UV-C lamps stand upright round a robot's tower. Ward staff change them by hand, without tools. This part holds a lamp's lower end and is removed first.

Heights are above the foot plate.

- Foot plate: aluminium, 15 mm thick, with an M8 thread through it on the lamp's axis.
- Lamp: 25 mm glass, starting at 43 mm. Below that, an 18 mm end reaches down to 35 mm.
- The glass stands on a silicone ring, 28 mm outside, 18.6 mm inside, 4 mm high, which must not get lost when the part is off.
- A sprung socket above presses down; with the lamp's weight that makes 14 N. The lamp can be lifted by 28 mm, no more.
- A mirror face stands 32 mm from the axis; fingers must get round.
- Strong UV-C, disinfectant wipes. 2,400 a year.

The part has to come out under a lamp that lifts only 28 mm. Its lower end is then 63 mm above the plate, so part and thread together must be shorter. I make the cup 50 mm high with a 9 mm M8 stub: 59 mm in all.

It is turned in one piece from 304 stainless, which stands UV-C and disinfectant, and polished. At 30 mm diameter it is a good grip for fingers and leaves 17 mm to the mirror. The load is only 14 N, so hand-tight is enough.

Inside, a step at 39 mm carries the silicone ring, which brings the glass to 43 mm. The 20 mm bore below clears the lamp's end. A 28.4 mm groove round the ring keeps it in the cup. The 27 mm mouth surrounds the last 7 mm of glass with 1 mm to spare all round.

A relief under the shoulder lets the cup screw down flat on the plate.

The model, in build123d:

```python
"""Lower sleeve."""

from build123d import *

COLLAR_Z = 650
LAMP_GLASS = (693, 1497)
SLEEVE_D = 30
SLEEVE_BORE = 27
CUP_H = 50
CUP_FLOOR = 11
CUSHION, CUSHION_GROOVE = (28, 18.6, 4), (28.4, 5)  # the ring stays in its groove
CUP_THREAD, CUP_STUB, CUP_RELIEF = 8, 9, (6.2, 2)
CUP_STEP = LAMP_GLASS[0] - COLLAR_Z - CUSHION[2]
UP = (Align.CENTER, Align.CENTER, Align.MIN)
CUT = Mode.SUBTRACT


def outline(corners, inset=0):
    """A polygon whose corners are rounded by their third number."""
    turn = sum(a[0] * b[1] - a[1] * b[0] for a, b in zip(corners, corners[1:] + corners[:1]))
    with BuildSketch(mode=Mode.PRIVATE) as s:
        Polygon(*[c[:2] for c in (corners if turn > 0 else corners[::-1])], align=None)
        for x, y, *r in corners:
            if r and r[0]:
                fillet(s.vertices().sort_by_distance((x, y, 0))[0], r[0])
        if inset:
            offset(amount=-inset, kind=Kind.INTERSECTION)
    return s.sketch


def turned(profile, mode=Mode.ADD):
    """Revolves corners (radius, z) about Z."""
    revolve(Plane.XZ * outline(profile), Axis.Z, mode=mode)


def rounds(d, span, spots=((0, 0),), plane=Plane.XY, mode=Mode.ADD):
    """Cylinders at spots of a plane, between two distances from it."""
    with Locations(*(plane.location * Pos(x, y, sum(span) / 2) for x, y in spots)):
        Cylinder(d / 2, abs(span[1] - span[0]), mode=mode)


def holes(d, span, spots=((0, 0),), plane=Plane.XY):
    rounds(d, span, spots, plane, CUT)


def ring(outer, bore, height):
    with BuildPart() as p:
        Cylinder(outer / 2, height, align=UP)
        Hole(bore / 2)
    return p.part


def radii(profile):
    return [(d / 2, z) for d, z in profile]


CUP_PROFILE = [(SLEEVE_D - 0.8, CUP_H), (SLEEVE_D, CUP_H - 0.4), (SLEEVE_D, 0)]
STUB_PROFILE = [(CUP_THREAD - 2, -CUP_STUB), (CUP_THREAD, 1 - CUP_STUB), (CUP_THREAD, 0)]
CUP_BORE = [(SLEEVE_BORE + 0.8, CUP_H), (SLEEVE_BORE, CUP_H - 1), (SLEEVE_BORE, CUP_STEP), (20, CUP_STEP), (20, CUP_FLOOR)]

with BuildPart() as p:
    turned(radii([*CUP_PROFILE, *STUB_PROFILE[::-1], (0, -CUP_STUB), (0, CUP_FLOOR), *CUP_BORE[::-1]]))
    add(Pos(0, 0, -CUP_RELIEF[1]) * ring(SLEEVE_D, *CUP_RELIEF), mode=CUT)
    holes(CUSHION_GROOVE[0], (CUP_STEP, CUP_STEP + CUSHION_GROOVE[1]))

result = p.part
```
